- Softens the end stop at the base and shoulder joints of a robot arm, with one at each end of each joint's travel.
- It surrounds a fixed steel core, 8 mm across and 8 mm high, which stands on a flat face.
- An 8 mm steel pin strikes it from the side, at 58 mm from the joint's axis. The pin covers it from 1 mm above the face to the top.
- The drive can press with up to 82 N m, which is 1.4 kN at the pin.
- The opposite link passes 11 mm above the face.
- From first touch to full squeeze, the joint may turn by no more than 5°.
- Indoors, some grease about. Four on each arm, 80 a year.

Steel must not hit steel at speed, yet the stop has to be definite. So this is a soft ring round the core: 16 mm outside, 8 mm inside and 8 mm high, level with the core's top. It stays 3 mm clear of the passing link.

The wall is 4 mm thick. Under the full 1.4 kN, spread over about 8 × 7 mm, the pressure is 25 MPa, and the ring will squeeze a long way. The steel core is then the real stop. Even squeezed to nothing, 4 mm at a radius of 58 mm is only 4° of travel.

TPU resists grease and wear better than plain rubber. It is moulded and bonded to its core, and bought as one unit, since 80 a year doesn't justify a mould of our own. A 0.3 mm chamfer breaks both outer edges.

The part in FreeCAD (millimetres):

```python
"""Buffer."""

import FreeCAD as App
import Part
from FreeCAD import Vector

BUFFER_D = 16
BUFFER_CORE_D = 8
BUFFER_H = 8


def sleeve(d, length, hole):
    body = Part.makeCylinder(d / 2, length)
    rims = [e for e in body.Edges if isinstance(e.Curve, Part.Circle)]
    body = body.makeChamfer(0.3, rims)
    return body.cut(Part.makeCylinder(hole / 2, length + 2, Vector(0, 0, -1)))


result = sleeve(BUFFER_D, BUFFER_H, BUFFER_CORE_D)
Part.show(result)
```
